We need 2,000 front arms a year for a camera quadcopter that gets crashed; one piece should serve both sides. Take x outward from the centre line and y rearward from the aircraft's midpoint, in mm. The motor axis is at (132, -101), with four M3 screws on a 19 circle, 45° off the arm's line, and a shaft end that needs a hole of at least 7. The motor's bell is 34 across. The root is clamped between two plates by M3 screws at (10, -67.5), (15.25, -49.25) and (35.9, -67), and the plates let go of the arm 96 from the motor axis. The root must stay outside x 0 and ahead of y -34, where the other arms begin. Three motor leads run along the top under a cover 9.4 wide. Full thrust is 23 N upward.

A flat arm with no top or bottom can be turned over for the other side, so I rout it from a 6 mm sheet of woven carbon fibre in epoxy, with plain 3.2 mm holes. The shank is 10 mm wide, just enough to seat the lead cover. Where the clamp ends, 23 N at 96 mm gives 2.2 N m on a section modulus of 60 mm³, or 37 MPa. Phenolic laminate would do for that in flight but not in a crash: at some 100 MPa the arm would break under about 60 N at the motor, less than three times full thrust. The carbon sheet, cut with fibres along the shank, bears some 400 MPa, so the arm holds to about 250 N, nearly eleven times full thrust. A harder knock still breaks it. Carbon conducts, so the motor leads need whole insulation where they lie on the arm, and the dust is drawn off at the router. Stiffness is the other weak side of phenolic. At about 8 GPa the arm's end would rise 4.7 mm at full thrust. The carbon sheet, at some 50 GPa, brings that down to about 0.75 mm, which still has to be proved in flight.

The root widens to 15 mm round the outer screw, so the hole doesn't weaken the arm where it is clamped. Inside, it spreads to a block that takes the other two screws and stops 0.1 mm short of its limits. At the motor the end is about 25 mm wide, with a horn on the forward side. The horn stands some 5 mm outside the bell, so it takes a knock from ahead and outside before the motor does.

The part in CadQuery (millimetres):

```python
"""Front arm."""

from math import cos, radians, sin
import cadquery as cq

FRONT_ROTOR, FRONT_SWEEP = (132, -101), -19.5
ARM_T = 6  # sheet of woven carbon fibre in epoxy, cut with fibres along the shank, which lies at FRONT_SWEEP to x
FRONT_POST = (10, -67.5)
STACK_Y, STACK_PITCH = -34, 30.5  # standard 30.5 mm board pattern
M3_CLEAR = 3.2
CORNER_R = 2  # routed inside corners
ARM_W, EAR_W = 10, 15
FRONT_EAR = -96  # end of the clamped length, along the arm from the rotor axis
EAR_TAPER, EAR_SCREW_BACK = 4, 6
WAIST, ROOT_FRONT, ROOT_GAP = 19, -73, 0.1
MOTOR_CIRCLE, SHAFT_HOLE_D = 19, 7.5  # standard 19 x 19 motor face: 19 between opposite holes
ARM_TIP = [(-15.5, -ARM_W / 2), (-8.3, -12.2), (16.5, -13), (20.5, -9.5), (12.8, -2), (12.8, 7.7), (8.3, 12.2), (-8.3, 12.2), (-15.5, ARM_W / 2)]  # with its horn toward -y
VENT_D = 16  # opening under the stack


def profile(points, radius=0):
    """A sketch through (x, y) or (x, y, corner radius)."""
    corners = [p[:2] for p in points]
    sketch = cq.Sketch().polygon([*corners, corners[0]])
    for p in points:
        r = p[2] if len(p) > 2 else radius
        if r:
            sketch = sketch.reset().vertices(cq.NearestToPointSelector((p[0], p[1], 0))).fillet(r)
    return sketch.reset()


def polar(radius, angle):
    return radius * cos(radians(angle)), radius * sin(radians(angle))


def on_arm(along, across=0):
    """A point of the left front arm in the frame's x and y."""
    x, y = FRONT_ROTOR
    c, s = polar(1, FRONT_SWEEP)
    return x + along * c - across * s, y + along * s + across * c


def ear():
    """Corners of the clamped length of the arm, front edge first."""
    end = FRONT_EAR
    return [on_arm(s, v) for s, v in ((end - EAR_TAPER, -EAR_W / 2), (end, -ARM_W / 2), (end, ARM_W / 2), (end - EAR_TAPER, EAR_W / 2))]


FRONT_ROOT = [(15, ROOT_FRONT), on_arm(-117, -EAR_W / 2)], [(*on_arm(-121, EAR_W / 2), 4), (WAIST, -46, 4)]
EAR_SCREW = on_arm(FRONT_EAR - EAR_SCREW_BACK)
STACK_SCREW = (STACK_PITCH / 2, STACK_Y - STACK_PITCH / 2)
MOTOR_SCREWS = [polar(MOTOR_CIRCLE / 2, angle) for angle in (-45, -135, 45, 135)]

corners = ear()
shank = [on_arm(*p) for p in ARM_TIP]
blade = [*corners[:2], *shank, *corners[2:]]
# the four roots face each other under the stack, 0.2 apart
edge = [(ROOT_GAP, ROOT_FRONT, 1), *FRONT_ROOT[0], *blade, *FRONT_ROOT[1], (WAIST, STACK_Y - ROOT_GAP, 1),
        (VENT_D / 2, STACK_Y - ROOT_GAP, 1), (VENT_D / 2, -57), (ROOT_GAP, -61, 1)]
holes = [FRONT_POST, STACK_SCREW, EAR_SCREW]

arm = (
    cq.Workplane("XY")
    .placeSketch(profile(edge, CORNER_R))
    .extrude(ARM_T)
    .faces(">Z")
    .workplane(origin=(0, 0, 0))
    .pushPoints([*holes, *[on_arm(*p) for p in MOTOR_SCREWS]])
    .hole(M3_CLEAR)
    .pushPoints([on_arm(0)])
    .hole(SHAFT_HOLE_D)
)

result = arm
```
